Each joint of a walking robot is driven by a servo on one side and needs a plain pivot on the other. This part is the fixed journal of that pivot; 18 are needed a year.
- It sits on the flat back of the servo case, over an M3 thread 6 mm deep on the joint's axis.
- On it turns an acetal washer with a 6 mm bore, 4.8 mm long, pressed into a 9 mm hole in a fork's PA12 arm with 0.08 mm of interference. The arm's outer face is flush with the washer's outer end.
- It must keep the arm from sliding off, yet leave about 0.2 mm of end play on each side.
- Motion: swings of up to 180°, slow, dry, with some sand dust about.
- Radial load: 68 N at worst.
- It must come off for repair with one hand tool.

The journal is 5.9 mm across, so it has 0.1 mm of play in the 6 mm bore before the washer is pressed in. The press closes the bore by about half of its 0.08 mm, which leaves about 0.06 mm. If a journal binds, ream the pressed washer to 6 mm. It is 5.2 mm long: the washer's 4.8 plus 0.2 at each end. When the screw is tight, the bush stands firmly on the case and the arm still turns.

A 12 mm flange, 1.5 mm thick, overlaps the arm and keeps it on. A 9 mm step above it carries the screw's head. At 8.2 mm in all, an M3 x 12 screw reaches 3.8 mm into the case.

Pressure on the journal is low, 68/(5.9 x 4.8) = 2.4 MPa, so steel isn't needed. I turn the bush from 6061-T6 and anodise it, which gives the acetal a hard surface to run on. The bore is 3.2 mm, and a 0.4 mm chamfer leads the journal into the washer.

The part in build123d (millimetres):

```python
"""Pivot bush. The journal stands on z = 0; the screw draws it onto the servo's back."""

from build123d import *

M3_HOLE = 3.2
LEAD_IN = 0.4
WALL = 3
WASHER_D, WASHER_T, END_PLAY = 12, 1.8, 0.2
JOURNAL = 5.9
BUSH_STEP, BUSH_STEP_D = 1.5, 9
JOURNAL_L = WASHER_T + WALL + 2 * END_PLAY
UP = (Align.CENTER, Align.CENTER, Align.MIN)

with BuildPart() as bush:
    Cylinder(JOURNAL / 2, JOURNAL_L, align=UP)
    chamfer(bush.edges().sort_by(Axis.Z)[0], LEAD_IN)
    with Locations((0, 0, JOURNAL_L)):
        Cylinder(WASHER_D / 2, BUSH_STEP, align=UP)
        Cylinder(BUSH_STEP_D / 2, 2 * BUSH_STEP, align=UP)
    Hole(M3_HOLE / 2)

result = bush.part
```
